Seven steel plates that split and cool the arc of a 480 V switch contact need a side wall at each flank, which holds them apart and insulates them from each other while arcs burn between them. The plates are 2 mm thick and 80 mm wide, reach from 114 to 150 mm from the shaft's axis and stand radially at 6° to 27° above the level plane, in steps of 3.5°; each has a tab 16 mm wide at 132 mm, whose end can be spread. Beyond each flank the housing leaves 4.5 mm to its floor, where a 5 mm high kerb can locate the wall, and the free sector lies between 4 mm above the level plane and a line at 29.4°, up to 164 mm out; 3,600 walls are needed a year.

The wall has to fix seven plates at exact angles and must never become a conductor itself. Glass-mat polyester laminate stands arcs without forming a conducting track. It is routed, since a laser would leave char in the slots, right between the plates.

Each plate's tab goes through a slot of 17 x 2.2 mm. The tab's end is then spread over the outside, and the chute becomes one unit that is laid into the housing whole. The slots come closest at their inner ends, where 123.5 x 0.061 - 2.2 = 5.3 mm of laminate remains between them.

At 2 mm, the wall leaves 4.5 - 2 = 2.5 mm to the housing's floor for the spread ends. The outline has four straight sides, with corners at 111 and 158 mm, a little larger than the plates on every side, so that its edges sit inside the kerb and the plates don't touch the housing.

The part in CadQuery (millimetres):

```python
"""Chute cheek."""

from math import cos, radians, sin
import cadquery as cq

ARC_T = 2
SPLITTER_ANGLES = [6 + 3.5 * k for k in range(7)]
SPLITTER_IN = 114
SPLITTER_OUT = 150
SPLITTER_TAB = 16
CHEEK_IN, CHEEK_OUT, CHEEK_FROM, CHEEK_ANGLE, CHEEK_T = 111, 158, 5, 29, 2


def polar(r, angle):
    return r * cos(radians(angle)), r * sin(radians(angle))


def chute_outline():
    """A cheek of the upper arc chute."""
    return (
        cq.Workplane("XY")
        .polyline([
            (CHEEK_IN, CHEEK_FROM),
            (CHEEK_OUT, CHEEK_FROM),
            polar(CHEEK_OUT, CHEEK_ANGLE),
            polar(CHEEK_IN, CHEEK_ANGLE),
        ])
        .close()
    )


cheek = chute_outline().extrude(CHEEK_T / 2, both=True)

slot = (
    cq.Workplane("XY")
    .box(SPLITTER_TAB + 1, ARC_T + 0.2, CHEEK_T)
    .edges("|Z")
    .fillet(0.8)
    .translate(((SPLITTER_IN + SPLITTER_OUT) / 2, 0, 0))
)
for a in SPLITTER_ANGLES:
    cheek = cheek.cut(slot.rotate((0, 0, 0), (0, 0, 1), a))

result = cheek
```
